A 1.1 kg quadcopter lands on this surface of an outdoor dock and has to end up with its four feet in charging sockets, with no powered help.

Datum: deck centre, y to the rear; heights from the deck's lower edge. All in mm.

- Sockets at (±130, -142) and (±99, 107). Their necks are 24.8 across and come up from below.
- Feet: 20 across, PTFE, friction about 0.1. They may land 70 off.
- Support: four upright flanges, 617 apart over their outer faces and leaning in 1.5°, tops at 16.4. M3 nuts front and rear at x 0 and ±235, height 8.
- Air comes up through a duct window 110 × 12 at (0, 233).
- Moving parts of the lid drives pass at y ±318 and beyond.
- The sockets carry the feet; a hand may press with 100 N.
- Sun, rain and frost. 100 a year.

Feet that land 70 mm off must slide home by themselves, so each socket gets a funnel. The rear sockets are 198 mm apart, which limits the diameter; 188 mm leaves a narrow land between them. At 20 mm deep the slope is 20 / 81.5 = 0.25, more than twice the friction. The brim is rounded to 25 mm so that a foot does not catch on it.

I form the deck from 4 mm ASA, which stands sunlight. An injection mould this large would not pay at 100 a year. A hollow tool shapes the upper face, the one the feet touch. The sheet thins to about 3.5 mm, and the skirt has 1.5° of draft, matching the flanges.

The deck is 625 mm square, which clears the lid drives by 5 mm. A router trims the skirt and cuts the four 25 mm holes and the 108 × 8 mm air slot. Six 4 mm holes in the skirt take the screws.

The model, in FreeCAD:

```python
"""Deck. A formed shell. A leg that lands in its funnel slides down into the socket; the slot lets warmed or cooled air into the bay."""

import math
import FreeCAD as App
import Part
from FreeCAD import Vector

DECK, DECK_T, DECK_R, DECK_TOP = 625, 20, 20, 242
DECK_WALL, DECK_EDGE_R, DECK_DRAFT = 3.5, 4, 1.5  # the sheet thins as it is formed
DECK_SCREW_X, DECK_SCREW_Z, DECK_SCREW_HOLE = (-235, 0, 235), 230, 4
FUNNEL_D, FUNNEL_DEPTH, FUNNEL_BLEND, SEAT_HOLE = 188, 20, 25, 25
AIR_SLOT, AIR_Y = (108, 8), 233
ARMS = {"front": (164, -198, -35, 165, 61, 42), "rear": (127, 100, 42, 145, 49, 38)}
DRONE_Y = 32  # its datum lies so far behind the deck's middle


def leg_spot(end, side):
    """The middle of a leg, inward along its arm from the drone motor."""
    x, y, way = ARMS[end][:3]
    back, angle = ARMS[end][5], math.radians(way)
    return Vector(side * (x - back * math.cos(angle)), DRONE_Y + y - back * math.sin(angle), 0)


CORNERS = [(end, side) for end in ARMS for side in (1, -1)]
LEG_SPOTS = [leg_spot(end, side) for end, side in CORNERS]
FUNNEL_SLOPE = math.atan2(FUNNEL_DEPTH, (FUNNEL_D - SEAT_HOLE) / 2)
SKIRT_LEAN = math.tan(math.radians(DECK_DRAFT))


def funnel_z(radius, under=0):
    """Height on a funnel's face, or on a face so far under it; the deck's top is DECK_T."""
    return DECK_T - (FUNNEL_D / 2 - radius) * math.tan(FUNNEL_SLOPE) - under / math.cos(FUNNEL_SLOPE)


def funnel(under=0):
    """All that lies over a funnel's face, or over a face so far under it. The tip is inside the socket's hole."""
    top, tip = DECK_T - under, SEAT_HOLE / 2 - 3
    brim = FUNNEL_D / 2 + under * math.tan(FUNNEL_SLOPE / 2)
    low = funnel_z(tip, under)
    blend = FUNNEL_BLEND - under
    reach = blend * math.tan(FUNNEL_SLOPE / 2)  # from the brim to either end of the blend
    start = Vector(brim - reach * math.cos(FUNNEL_SLOPE), 0, top - reach * math.sin(FUNNEL_SLOPE))
    middle = Vector(brim + reach - blend * math.sin(FUNNEL_SLOPE / 2), 0, top - blend + blend * math.cos(FUNNEL_SLOPE / 2))
    end = Vector(brim + reach, 0, top)
    outline = Part.makePolygon([
        end,
        Vector(brim + 4, 0, top),
        Vector(brim + 4, 0, top + 1),
        Vector(0, 0, top + 1),
        Vector(0, 0, low),
        Vector(tip, 0, low),
        start,
    ])
    section = Part.Face(Part.Wire(outline.Edges + [Part.Arc(start, middle, end).toShape()]))
    return section.revolve(Vector(0, 0, 0), Vector(0, 0, 1), 360)


def rounded_square(size, radius, z):
    """The outline of a square with round corners, centred on the z axis."""
    c, h = size / 2 - radius, size / 2
    return Part.Wire([
        Part.makeLine(Vector(h, -c, z), Vector(h, c, z)),
        Part.makeCircle(radius, Vector(c, c, z), Vector(0, 0, 1), 0, 90),
        Part.makeLine(Vector(c, h, z), Vector(-c, h, z)),
        Part.makeCircle(radius, Vector(-c, c, z), Vector(0, 0, 1), 90, 180),
        Part.makeLine(Vector(-h, c, z), Vector(-h, -c, z)),
        Part.makeCircle(radius, Vector(-c, -c, z), Vector(0, 0, 1), 180, 270),
        Part.makeLine(Vector(-c, -h, z), Vector(c, -h, z)),
        Part.makeCircle(radius, Vector(c, -c, z), Vector(0, 0, 1), 270, 360),
    ])


def deck_body(under=0, beyond=0):
    """All that lies under the deck's face, or under a face so far inside it, from beyond the skirt's edge."""
    top = DECK_T - under
    grow = beyond * SKIRT_LEAN - under
    top_grow = -top * SKIRT_LEAN - under
    body = Part.makeLoft([
        rounded_square(DECK + 2 * grow, DECK_R + grow, -beyond),
        rounded_square(DECK + 2 * top_grow, DECK_R + top_grow, top),
    ], True, True)
    body = body.makeFillet(DECK_EDGE_R - under, [e for e in body.Edges if e.CenterOfMass.z > top - 0.1])
    bowl = funnel(under)
    for spot in LEG_SPOTS:
        body = body.cut(bowl.translated(spot))
    return body.removeSplitter()


def skirt_screw(x, side):
    """The hole where a screw enters the rear or front skirt."""
    z = DECK_SCREW_Z - DECK_TOP + DECK_T
    way = Vector(0, side, SKIRT_LEAN).normalize()
    length = 3 * DECK_WALL
    point = Vector(x, side * (DECK / 2 - z * SKIRT_LEAN), z)
    return Part.makeCylinder(DECK_SCREW_HOLE / 2, length, point - way * (length / 2), way)


beyond = 2 * DECK_WALL
outside, inside = deck_body(0, beyond), deck_body(DECK_WALL, beyond + 1)
deck = outside.cut(inside)

# the skirt is trimmed
outer, inner = DECK + 10, DECK - 4 * DECK_R
trim = Part.makeBox(outer, outer, beyond, Vector(-outer / 2, -outer / 2, -beyond))
trim = trim.cut(Part.makeBox(inner, inner, beyond, Vector(-inner / 2, -inner / 2, -beyond)))
deck = deck.cut(trim)

for spot in LEG_SPOTS:
    deck = deck.cut(Part.makeCylinder(SEAT_HOLE / 2, beyond + DECK_T, spot + Vector(0, 0, -beyond)))

length, width = AIR_SLOT
r = width / 2
c = length / 2 - r
slot = Part.Wire([
    Part.makeLine(Vector(-c, AIR_Y - r, DECK_T), Vector(c, AIR_Y - r, DECK_T)),
    Part.Arc(Vector(c, AIR_Y - r, DECK_T), Vector(c + r, AIR_Y, DECK_T), Vector(c, AIR_Y + r, DECK_T)).toShape(),
    Part.makeLine(Vector(c, AIR_Y + r, DECK_T), Vector(-c, AIR_Y + r, DECK_T)),
    Part.Arc(Vector(-c, AIR_Y + r, DECK_T), Vector(-c - r, AIR_Y, DECK_T), Vector(-c, AIR_Y - r, DECK_T)).toShape(),
])
deck = deck.cut(Part.Face(slot).extrude(Vector(0, 0, -2 * DECK_WALL)))

for side in (1, -1):
    for x in DECK_SCREW_X:
        deck = deck.cut(skirt_screw(x, side))

result = deck.removeSplitter()
Part.show(result)
```
